Please design the floor of the recess that a robot's leg folds into. It carries a self-adhesive contact mat that senses a trapped hand.

Datum: x = 0 on the centreline, y running back along the slope from where the side ledges start, z square to the slope.
- Side walls stand at x = ±87. Their ledges reach in to x = ±79, with their tops at z = −3.
- The folded leg comes down to z = 26. Keep at least 20 mm free above the mat, which is 4 mm thick.
- The mat is 172 mm wide and runs from y = −27 to 265. There is room from y = −30 to 275.
- Leads 2 mm thick pass down at x = −70, −50 and 70, all at y = 8.

The mat trips at 30 N, and the floor must not sag away under that. It is used indoors and seen from behind. We need 60 a year.

A flat sheet does the whole job, so I laser-cut it from 3 mm aluminium. On the ledges its top comes to z = 0. With the mat on it, 22 mm stays free under the leg.

The sheet is 173.4 mm wide, which leaves 0.3 mm at each wall. It runs from y = −28 to 266, so the mat has a border of 0.7 mm at the sides and 1 mm at the ends. Ahead of the ledges the front 28 mm hangs free and gives more than the rest; that is to be tested.

Between the ledges the span is 158 mm. For 30 N in the middle and only the two sides resting freely, the sag is about 0.19 × 30 × 158² / (70,000 × 3³) = 0.08 mm. That is small beside the gap, and bonding the edges to the ledges reduces it.

The rear edge is weaker, as nothing holds it up between the ledges. For 30 N in the middle of that edge, with the sides resting as before, the sag is about 0.65 × 30 × 158² / (70,000 × 3³) = 0.3 mm. This edge is why the sheet is aluminium: 3 mm ABS, at 2,200 N/mm² instead of 70,000, would give 8.2 mm here, over a third of the gap, and so sag away under the hand. The price is weight, about 410 g against 160 g.

Three 6 mm holes pass the leads with room to spare. They and the sheet's outline are deburred on both faces, so that no sharp edge cuts into the leads or a hand. The sheet's top and edges are painted to match the walls, as its border shows from behind; the underside stays bare for the bond. The corners have a 2 mm radius.

The model, in CadQuery:

```python
"""Well floor, cut from 3 mm aluminium sheet and deburred all round."""

import cadquery as cq

WELL_IN = 87
WELL_FLOOR = (78, 77, 266)
WELL_LIP = 28
MAT_LEADS = [(-70, 8), (-50, 8), (70, 8)]

floor = (
    cq.Workplane("XY", origin=(0, -WELL_LIP, -3))
    .box(2 * (WELL_IN - 0.3), WELL_FLOOR[2] + WELL_LIP, 3, centered=(True, False, False))
    .edges("|Z")
    .fillet(2)
    .faces(">Z")
    .workplane(origin=(0, 0, 0))
    .pushPoints(MAT_LEADS)
    .hole(2 * 3)  # deburred on both faces, for the leads
)

result = floor
```
